One shaft carries everything that turns in a 3000 r/min servo motor. Positions are from the mounting face, plus toward the pinion.

- Pinion: 22 h6, end at +45 mm, 8 mm key, M6 end thread. It applies 690 N across and 340 N inward at the end, and 23.3 N m.
- Oil seal: lip on 28 mm diameter, between +5.5 and -1.5 mm.
- Front bearing: 30 mm bore, -5 to -21 mm, locked both ways.
- Rotor core: bore 33.96 mm with a 6 mm wide tab, -35.5 to -115.5 mm. A 4 mm balance ring sits against each end.
- Brake hub: 20 mm bore, 6 mm key, -125 to -141 mm, 16 N m.
- Rear bearing: 15 mm bore, -170.5 to -181.5 mm.
- Encoder wheel: 10 mm bore, stopped at -189.5 mm and held by a set screw.
- Every item slides on from one end or the other. 10,000 a year.

The largest diameter is a 38 mm shoulder between front bearing and rotor core. From there the shaft only steps down: 30, 28 and 22 mm forward; 34, 29, 20, 15, 14 and 10 mm to the rear. Each part passes the seats beyond its own.

C45 is turned from bar, and the seats are ground so that they run true. The seal's track is induction-hardened against wear by the lip.

The keyed end is the most stressed section. The 690 N acts 29.5 mm from the keyway's inner end, which gives 20.4 N m and about 25 MPa in bending, with 13 MPa in torsion at peak torque. That is low for C45, even with the notch effect of the keyway.

The keyway is 4 mm deep and open at the end, so the key slides in. One circlip groove locks the front bearing against the shoulder, and another holds the brake hub. A 2.2 mm deep keyway clocks the core. A flat on the tail takes the encoder's set screw.

The part in CadQuery (millimetres):

```python
"""Shaft."""

import math
import cadquery as cq

SHAFT_D, Z_SHAFT_END, COLLAR_D, Z_COLLAR = 22, 45, 28, 12  # h6
KEYWAY_W, KEYWAY_DEPTH, Z_KEYWAY, END_THREAD, END_SINK = 8, 4, 15.5, 22, 7.4  # key 8 x 7, as on servos with the 130 flange, one size over DIN 6885; M6
FRONT_BEARING, Z_FRONT_BEARING, Z_FRONT_SEAT = (30, 62, 16), -21, -1.5  # 6206 on k5, in M6
REAR_BEARING, Z_REAR_BEARING = (15, 35, 11), -181.5  # 6202 on k5, in H6: it stays on the shaft and passes through the brake
K5 = 0.006  # the middle of the seats' tolerance
SHOULDER_D, CORE_SEAT_D, Z_CORE_SEAT_END, NECK_D = 38, 34, -121.5, 29
HUB_SEAT_D, Z_HUB, HUB_L, HUB_KEY, HUB_KEY_DEPTH = 20, -141, 16, (6, 6, 14), 3.5
CORE_KEYWAY, CORE_KEYWAY_DEPTH = 6, 2.2  # clocks both packs of the rotor core
TAIL_D, Z_TAIL, TAIL_SHOULDER_D, TAIL_FLAT, Z_TAIL_FLAT = 10, -197.5, 14, 0.8, -190
FRONT_CLIP, HUB_CLIP = (28.6, 1.5, 5, 3.5), (19, 1.2, 4, 2.6)  # DIN 471: groove, thickness, lug, width
Z_STACK_FRONT = -35.5
BALANCE_T = 4
Z_SHOULDER = Z_STACK_FRONT + BALANCE_T
Z_CODE_HUB = -189.5
PITCH = {2.2: 0.8, 3: 0.5, 4: 0.7, 5: 0.8, 6: 1}


def lean(length, draft):
    return length * math.tan(math.radians(draft))


def top_face(y, z=0):
    """A plane that looks up; its own y runs to the rear."""
    return cq.Workplane(cq.Plane(origin=(0, y, z), xDir=(1, 0, 0), normal=(0, 1, 0)))


def lathe(*points):
    """A body turned about the axis, from (radius, z) corners."""
    return cq.Workplane("XZ").polyline(points).close().revolve(360, (0, 0), (0, 1))


def drill_depth(m, thread):
    return thread + 2 * PITCH[m]


def tapped_hole(m, thread, cone=20):
    """A blind tapped hole that runs down from z = 0, with the tap drill's point."""
    core, depth = (m - PITCH[m]) / 2, drill_depth(m, thread)
    return lathe((0, 0), (m / 2, 0), (m / 2, -thread), (core, -thread), (core, -depth), (0, -depth - lean(core, cone)))


def shaft_profile():
    """Corners of the shaft as (radius, z), from the drive end back."""
    end, collar, shoulder, core, neck, hub, step, tail = [d / 2 for d in (SHAFT_D, COLLAR_D, SHOULDER_D, CORE_SEAT_D, NECK_D, HUB_SEAT_D, TAIL_SHOULDER_D, TAIL_D)]
    front, rear, rear_shoulder = (FRONT_BEARING[0] + K5) / 2, (REAR_BEARING[0] + K5) / 2, Z_REAR_BEARING + REAR_BEARING[2]
    return [(end - 0.8, Z_SHAFT_END), (end, Z_SHAFT_END - 0.8), (end, Z_COLLAR + 0.8), (end + 0.8, Z_COLLAR), (collar - 1, Z_COLLAR), (collar, Z_COLLAR - 1.8), (collar, Z_FRONT_SEAT),
            (front - 0.4, Z_FRONT_SEAT), (front, Z_FRONT_SEAT - 0.4), (front, Z_FRONT_BEARING), (shoulder - 0.5, Z_FRONT_BEARING), (shoulder, Z_FRONT_BEARING - 0.5),
            (shoulder, Z_SHOULDER), (core, Z_SHOULDER), (core, Z_CORE_SEAT_END + 1.5), (core - 0.5, Z_CORE_SEAT_END), (neck, Z_CORE_SEAT_END), (neck, Z_HUB + HUB_L), (hub, Z_HUB + HUB_L),
            (hub, rear_shoulder + 0.3), (hub - 0.3, rear_shoulder), (rear, rear_shoulder), (rear, Z_REAR_BEARING), (step, Z_REAR_BEARING - 1), (step, Z_CODE_HUB), (tail, Z_CODE_HUB),
            (tail, Z_TAIL + 0.5), (tail - 0.5, Z_TAIL)]


def clip_grooves():
    """Diameter, rear flank and width of the two circlip grooves. The front one's spare width lies under the bearing, so that its clip leaves no end play."""
    return (FRONT_CLIP[0], Z_FRONT_BEARING + FRONT_BEARING[2] - 0.1, FRONT_CLIP[1] + 0.1), (HUB_CLIP[0], Z_HUB - HUB_CLIP[1] - 0.1, HUB_CLIP[1] + 0.1)


shaft = lathe((0, Z_SHAFT_END), *shaft_profile(), (0, Z_TAIL))
for d, z, width in clip_grooves():
    shaft = shaft.cut(lathe((d / 2, z), (SHOULDER_D / 2, z), (SHOULDER_D / 2, z + width), (d / 2, z + width)))

shaft = shaft.cut(tapped_hole(6, END_THREAD).translate((0, 0, Z_SHAFT_END)))
shaft = shaft.cut(lathe((0, Z_SHAFT_END), (END_SINK / 2, Z_SHAFT_END), (0, Z_SHAFT_END - END_SINK / 2)))

keyway = (
    top_face(SHAFT_D / 2 - KEYWAY_DEPTH, Z_SHAFT_END)
    .slot2D(2 * (Z_SHAFT_END - Z_KEYWAY), KEYWAY_W, 90)
    .extrude(KEYWAY_DEPTH)
)
core_keyway = (
    top_face(CORE_SEAT_D / 2 - CORE_KEYWAY_DEPTH, (Z_STACK_FRONT + Z_CORE_SEAT_END) / 2)
    .slot2D(Z_STACK_FRONT - Z_CORE_SEAT_END + CORE_KEYWAY, CORE_KEYWAY, 90)
    .extrude(CORE_KEYWAY_DEPTH)
)
hub_keyway = (
    top_face(HUB_SEAT_D / 2 - HUB_KEY_DEPTH, Z_HUB + HUB_L / 2)
    .slot2D(HUB_KEY[2], HUB_KEY[0], 90)
    .extrude(HUB_KEY_DEPTH)
)
tail_flat = (  # for the code hub's set screw
    top_face(TAIL_D / 2 - TAIL_FLAT, Z_TAIL)
    .rect(TAIL_D, 2 * (Z_TAIL_FLAT - Z_TAIL))
    .extrude(TAIL_FLAT)
)

result = shaft.cut(keyway).cut(core_keyway).cut(hub_keyway).cut(tail_flat)
```
